At each end of a three-phase busbar frame, an insulating block separates the outer bar from a steel channel. One design serves both ends: 60,000 a year.

Datum: the flat face toward the bars, centred between the studs.

- Next moulding: 184 x 35 mm, with a 3.5 mm deep trough between 2 mm lips along each 35 mm side. Continue this outline. At one end of the frame your face also closes a slot 104 mm wide.
- Channel: its back lies 18 mm from datum. It is 34 mm wide with 6.66 mm outer corners and lies along the 184 mm side, up to 180 mm long.
- Studs: 71 mm either side, 9 mm over their sleeves, each pressing with 3.75 kN through the channel.

A fault pushes 3.3 kN toward the channel, at points 50 mm either side of centre. Bars reach 105 °C. Keep 18 mm over the surface from bar to steel, and use V-0 material.

The block has to insulate and carry compression, which suits a ribbed moulding in PBT-GF30 V0.

It is 20 mm long, so the channel beds 2 mm into a seat shaped to its back and corners. The surface path from the bar is then 20 mm along the block and 2 mm across the rim, about 22 mm.

Cells open on the channel side and stop at a 3 mm wall facing the bar. Behind the bar they form three rows of five. The 1.5 mm ribs between them run on to the channel, which bears on them and covers the cells.

Bosses of 17 mm surround the 9.5 mm bores. If one boss took all of its stud's 3.75 kN at the seat, 156 mm² would see 24 MPa.

Everything draws along the bores with 0.75° of draft: the core forms cells and seat, the cavity forms the bores. No slides are needed.

The part in CadQuery (millimetres):

```python
"""End block. x runs from the rim on the channel side toward the bars; the datum face is at x = 20."""

from math import cos, radians, tan
import cadquery as cq

WIDTH, THICK = 184, 35
BLOCK = 20
TROUGH, LIP, LIP_DRAFT = 3.5, 2, 5
WAIST = WIDTH - 2 * TROUGH
DRAFT = 0.75
ROOT_RADIUS = 0.7
CELLS, CELL_RIB, CELL_CORNER = 5, 1.5, 1.2  # ribbed coring behind the slot walls
END_ROWS, END_WALL, END_BOSS = 3, 3, 17  # the end blocks bridge the studs and bear the nuts' load
SEAT = 2  # each channel's back beds this deep in its end block and shuts the cells
BAR_WIDTH = 100
SLOT_LENGTH = BAR_WIDTH + 4
CELL_PITCH = (SLOT_LENGTH + CELL_RIB) / CELLS
RIB = 2
SHEET, BEND_RADIUS = 2.66, 4
CHANNEL_WIDTH = 34
CHANNEL_DEPTH = SEAT + 8
STUD_PITCH = 142
SLEEVE = 9
BORE, LEAD_IN = SLEEVE + 0.5, 0.5  # passes the sleeved stud


def section(inset):
    """The block's outline with the troughs between its lips, every side drawn in by `inset`."""
    slope = radians(LIP_DRAFT)
    mouth = THICK / 2 - LIP + inset * (1 / cos(slope) - tan(slope))
    root = mouth - TROUGH * tan(slope)
    side, waist, top = WIDTH / 2 - inset, WAIST / 2 - inset, THICK / 2 - inset
    edge = [(side, -top), (side, -mouth), (waist, -root), (waist, root), (side, mouth), (side, top)]
    return edge + [(-y, -z) for y, z in edge]


def plain_block():
    return (
        cq.Workplane("YZ")
        .polyline(section(0))
        .close()
        .workplane(offset=BLOCK)
        .polyline(section(BLOCK * tan(radians(DRAFT))))
        .close()
        .loft(ruled=True)
    )


def pockets(mouths, depth):
    """Drafted hollows with rounded floors, `depth` behind their mouths."""
    return (
        cq.Workplane("YZ")
        .placeSketch(mouths)
        .extrude(depth, taper=DRAFT)
        .faces(">X")
        .edges()
        .fillet(ROOT_RADIUS)
    )


def cells(rows, wall, boss):
    """Mouths of the cells behind the bar and of those round the studs; the long ribs run on into the bosses."""
    row = (THICK - 2 * wall + CELL_RIB) / rows
    return (
        cq.Sketch()
        .rarray(1, row, 1, rows)
        .rect(WAIST - 2 * wall, row - CELL_RIB)
        .reset()
        .rarray(CELL_PITCH, 1, CELLS - 1, 1)
        .rect(CELL_RIB, THICK, mode="s")
        .reset()
        .rarray(SLOT_LENGTH + RIB, 1, 2, 1)
        .rect(RIB, THICK, mode="s")
        .reset()
        .rarray(STUD_PITCH, 1, 2, 1)
        .rect(CELL_RIB, THICK, mode="s")
        .circle(boss / 2, mode="s")
        .reset()
        .clean()
        .vertices()
        .fillet(CELL_CORNER)
        .reset()
    )


def bores(x, length):
    """The two stud bores from the face at x: a lead-in, then narrowing to BORE over `length`."""
    mouth = BORE / 2 + length * tan(radians(DRAFT))
    return (
        cq.Workplane("ZY", origin=(x, 0, 0))
        .rarray(1, STUD_PITCH, 1, 2)
        .circle(mouth)
        .extrude(length, taper=DRAFT)
        .rarray(1, STUD_PITCH, 1, 2)
        .circle(mouth + LEAD_IN)
        .extrude(2 * LEAD_IN, taper=45)
    )


def channel_seat():
    return (
        cq.Workplane("XY")
        .box(CHANNEL_DEPTH, WIDTH, CHANNEL_WIDTH, centered=(False, True, True))
        .translate((SEAT - CHANNEL_DEPTH, 0, 0))
        .edges("|Y and >X")
        .fillet(BEND_RADIUS + SHEET)
    )


result = (
    plain_block()
    .cut(pockets(cells(END_ROWS, END_WALL, END_BOSS), BLOCK - END_WALL))
    .cut(channel_seat())
    .cut(bores(BLOCK, BLOCK - SEAT))
)
```
